Wanted: a dummy screw head for the elbow of a toy robot. The elbow does not bend, but should look as if a large slotted screw held it together. Black on a silver arm.

It sits on the flat end of a round boss, 17.3 mm across, with a 4.1 mm hole in the middle. The wall there is 2.1 mm thick and the arm is hollow behind it. The arm is ABS, and is painted silver before the cap goes on.

Stand no more than 3 mm above the boss, so that shoulder and fist meet the floor before the cap does when the toy falls on its side. It must not come away under a child's fingernail. Two per toy, 200,000 a year.

The cap is a disc 16.8 mm across and 2.4 mm high. It leaves a narrow rim of the boss in view, which hides small errors in centring, and it stays under the 3 mm limit.

I mould it in black ABS, which needs no paint and takes solvent cement on the ABS arm. On the silver paint the cement would hold no better than the paint does, so the end of the boss must be masked when the arm is sprayed. A masking disc 16 mm across, with a pin in the hole, keeps the ABS bare there, and the cap covers the edge of the paint. The underside is flat, to give the cement its full area. A spigot 4 mm in diameter and 2.6 long goes through the 2.1 mm wall; it centres the cap and takes sideways knocks. Its end is bevelled so it finds the hole.

The side leans in by 3 degrees and the top edge has a 1 mm radius, so a fingernail slips off. A slot 1.3 mm wide and 0.7 deep runs right across, as on a real screw. It is open at both ends and faces the mould's opening direction. The mould parts under the head.

The model, in CadQuery:

```python
"""Elbow cap."""

import math
import cadquery as cq

ELBOW_CAP_R = 8.4


def tan(degrees):
    return math.tan(math.radians(degrees))


cap = (
    cq.Workplane("XZ")
    .polyline([
        (0, -2.6),
        (1.6, -2.6),
        (2, -2.2),
        (2, 0),
        (ELBOW_CAP_R, 0),
        (ELBOW_CAP_R - 2.4 * tan(3), 2.4),
        (0, 2.4),
    ])
    .close()
    .revolve(360, (0, 0), (0, 1))
    .faces(">Z")
    .edges()
    .fillet(1)
)

slot = cq.Workplane("XY", origin=(0, 0, 1.7)).rect(20, 1.3).extrude(3 - 1.7)

result = cap.cut(slot)
```
